Please design the consumable cathode for a 2 inch magnetron sputter gun. Argon ions wear away its front to deposit tantalum films of at least 99.9 % purity.

Take the gun's flat copper seat as z = 0. The surrounding bore is 51.0 to 51.8 mm, depending on the gun. A retainer ring, 44.8 to 48.8 mm bore and coaxial with the seat, presses down at z = 6.35 mm with 1,000 N. The part may not rise past z = 6.5 mm, as an earthed shield is close.

Up to 300 W enters the front and must leave through the seat, which is cooled by water at 20 °C. The part runs at up to about 200 °C, in vacuum down to 1e-7 mbar, and is baked at 150 °C. It should last 15 hours at 0.6 A and 500 V. We need 300 a year, and metal cost matters.

The film decides the metal: annealed tantalum, 99.95 % pure. Making the full 6.35 mm of it gives 214 g. At roughly 2.4 g/h, with a quarter of the metal usable, that is about 22 hours, still to be tested.

A diameter of 50.8 mm leaves 0.2 mm in the tightest seat, and heating to 200 °C takes up only 0.06 mm of it. The back is a plain plane, because heat and current both leave there; it is held flat within 0.02 mm.

Both edges have a 0.2 mm × 45° break, which removes burrs yet leaves a flat 50.4 mm across. Under the widest ring that is 0.8 mm of land when centred, so a larger break would cost grip.

Blanks are wire-cut from plate to save metal, then turned on both faces and the rim. Grinding is avoided, since grit embeds in soft tantalum. There are no holes or steps to trap gas.

The model, in CadQuery:

```python
"""Target. A solid disc: sputter face up, back on z = 0."""

import cadquery as cq

DIAMETER = 50.8  # standard target 50.8: enters a gun seat of 51.0 to 51.8
THICKNESS = 6.35  # standard target 6.35: clamped between the gun's cooled seat and its retainer ring
EDGE_BREAK = 0.2  # 0.1 to 0.3, x 45 degrees, on both edges
RADIUS = DIAMETER / 2

result = (
    cq.Workplane("XY")
    .circle(RADIUS)  # the back is flat, to pass heat and current to the seat
    .extrude(THICKNESS)  # facing leaves concentric marks 0.002 deep; the face is drawn smooth
    .edges("%CIRCLE")
    .chamfer(EDGE_BREAK)
)
```
